A vacuum chamber's heavy lid swings up 75° at the rear, and this fixed half of its hinge carries the pin and stops the lid when open. From the middle of the hinge's axis, the chamber's stainless top flange, 366 mm across, has its centre 203 mm in front, its top face 7 mm above and its underside 7 mm below, with the water jacket 36 mm in front; the lid's knuckle is 42 mm wide over its bushes and, with the lid shut, comes in from the front with its underside 8 mm above the axis, the pin is 10 mm thick with clips 72 mm apart, and the open knuckle's heel comes to bear on an upright plane 12 mm in front of the axis, 6 to 20 mm below it. Gas springs press the open lid on with up to 12 N·m, and a hand may add 50 N at 418 mm from the axis; plan for 40 a year.

The stop sets the load: 50 N × 0.418 m + 12 N·m = 33 N·m, and the heel bears about 13 mm below the axis, so 33 / 0.013 = 2.5 kN acts on heel and pin.

I mill the fork from 304, which welds to the flange. Two cheeks, each 14.9 mm thick, hold the pin with at least 6 mm of metal round its hole. The pressure there is 2,500 / (2 × 14.9 × 10) = 8.4 MPa, which is low. The gap of 42.2 mm gives the knuckle 0.2 mm of side play, and the outer width of 72 mm fills the space between the clips.

A web joins the cheeks at the front, and its back face is the stop. A rebate curved to the flange's rim also hooks under its lower face, so once its place round the rim is marked out, the fork locates itself for welding. The pin's hole is bored after that, measured from the flange's face, so that the lid shuts flat.

CAD program (FreeCAD, mm):

```python
"""Hinge fork. About the hinge's axis; a rebate locates it on the rim and the underside of the flange."""

import FreeCAD as App
import Part
from FreeCAD import Vector

RIGHT = Vector(1, 0, 0)
LID_D, LID_T, FLANGE_T, LID_TOP = 366, 16, 14, 1175
LID_Z = LID_TOP - LID_T
FLANGE_Z = LID_Z - FLANGE_T
HINGE_Y = 203
HINGE_Z = 1152
HINGE_PIN = 10
HINGE_EYE = 11
HINGE_HEEL = 12
FORK_W = 72
FORK_GAP = 42.2
FORK_WEB = 2
HINGE_ROOT = -26


def block(xs, ys, zs):
    return Part.makeBox(xs[1] - xs[0], ys[1] - ys[0], zs[1] - zs[0], Vector(xs[0], ys[0], zs[0]))


def outline(points, x0, x1):
    """A polygon in y and z, extruded from x0 to x1; a third number rounds that corner."""
    corners = [Vector(x0, p[0], p[1]) for p in points]
    solid = Part.Face(Part.makePolygon(corners + corners[:1])).extrude(RIGHT * (x1 - x0))
    for p in points:
        if len(p) > 2:
            middle = Vector((x0 + x1) / 2, p[0], p[1])
            edges = [e for e in solid.Edges if e.CenterOfMass.distanceToPoint(middle) < 1e-4]
            solid = solid.makeFillet(p[2], edges)
    return solid


gap = (-FORK_GAP / 2, FORK_GAP / 2)
fork = outline([(HINGE_ROOT, -22), (-HINGE_HEEL, -22), (HINGE_EYE, -8, 8), (HINGE_EYE, HINGE_EYE, 9), (-4, HINGE_EYE, 9), (HINGE_ROOT, FORK_WEB)], -FORK_W / 2, FORK_W / 2)
fork = fork.cut(block(gap, (-HINGE_HEEL, 20), (-30, 30)))
fork = fork.cut(block(gap, (-30, 0), (FORK_WEB, 30)))
rim_z = FLANGE_Z - HINGE_Z
fork = fork.cut(Part.makeCylinder(LID_D / 2, 30 - rim_z, Vector(0, -HINGE_Y, rim_z)))
fork = fork.cut(Part.makeCylinder(HINGE_PIN / 2, 2 * FORK_W, Vector(-FORK_W, 0, 0), RIGHT))

result = fork.removeSplitter()
Part.show(result)
```
